A shelf on the side frame of a 2.7 t workshop vehicle takes the spring force of a drive wheel. This piece props the shelf from below.

- Datum: the shelf's underside, midway between its two springs; y outward, z up.
- The shelf is 15 mm thick and 210 mm long. It ends at y = 55 against a box beam with 5 mm walls, whose underside is at z = -30.
- A side plate's inner face is at y = 95 and runs down to z = -175.
- The springs leave 39 mm free on each side of the middle plane.
- A cylinder's flange under the shelf ends at y = -9. Below the flange, from z = -12 down, a rib on the barrel reaches y = -4 in the middle plane. Its hose leaves outward in the middle plane at z = -100, and bends away beyond y = 33.
- Load: up to 2.8 kN upward on the shelf, about 200 N m at the beam's face.
- 80 a year, for a dusty indoor floor.

The shelf is strong enough by itself. The trouble is the beam: the shelf meets its 5 mm wall 30 mm above the corner, and 200 N m would bend that wall. The gusset carries the moment past it, to the beam's lower corner and the side plate.

It is laser cut from 10 mm S355 and welded in. A step fits it round the beam: 55 mm along the shelf, 30 mm down, then 40 mm out to the side plate, which it follows down to z = -100. At the beam's face it is 80 mm deep, but the way past the beam's corner is a neck of only 31.5 mm, measured from that corner square to the sloping lower edge. Even alone, that neck sees only 200,000 / (10 x 31.5² / 6) = 121 MPa, and S355 yields at 355.

The lower edge slopes up to the inner end, which leaves the hose free below it. That end stops at y = 0, 9 mm short of the cylinder's flange and 4 mm short of its rib. Both ends are blunt, 12 mm high at the shelf and 24 mm wide at the foot, so the welds have an edge to run round.

The part in build123d (millimetres):

```python
"""Gusset."""

from functools import cache
from build123d import *

HALF_W = 390
SKIN = 3
SKIN_PLAY = 1
FRAME_Y = HALF_W - SKIN - SKIN_PLAY
PLATE = 6
INSIDE_Y = FRAME_Y - PLATE
BEAM_W = 40
BEAM_Z = 175
BEAM_Y = INSIDE_Y - BEAM_W
PILLAR_Y = 285
DRIVE_PAD_Z = 205
GUSSET_T, GUSSET_H, GUSSET_TOE = 10, 100, 12


def outline(points, mode=Mode.ADD):
    """A polygon in the current sketch, whichever way round its corners are listed."""
    area = sum(a[0] * b[1] - b[0] * a[1] for a, b in zip(points, [*points[1:], points[0]]))
    Polygon(*(points if area > 0 else points[::-1]), align=None, mode=mode)


@cache
def make_gusset():
    """Props the shelf against the beam and the side plate. Drawn flat, with X outward and Y up; origin in the shelf's underside, with the shelf's middle plane at Z = 5."""
    beam, side, under = BEAM_Y - PILLAR_Y, INSIDE_Y - PILLAR_Y, BEAM_Z - DRIVE_PAD_Z
    with BuildPart() as gusset:
        with BuildSketch():
            outline([(0, 0), (beam, 0), (beam, under), (side, under), (side, -GUSSET_H), (side - 2 * GUSSET_TOE, -GUSSET_H), (0, -GUSSET_TOE)])
        extrude(amount=GUSSET_T)
    return gusset.part


result = make_gusset()
```
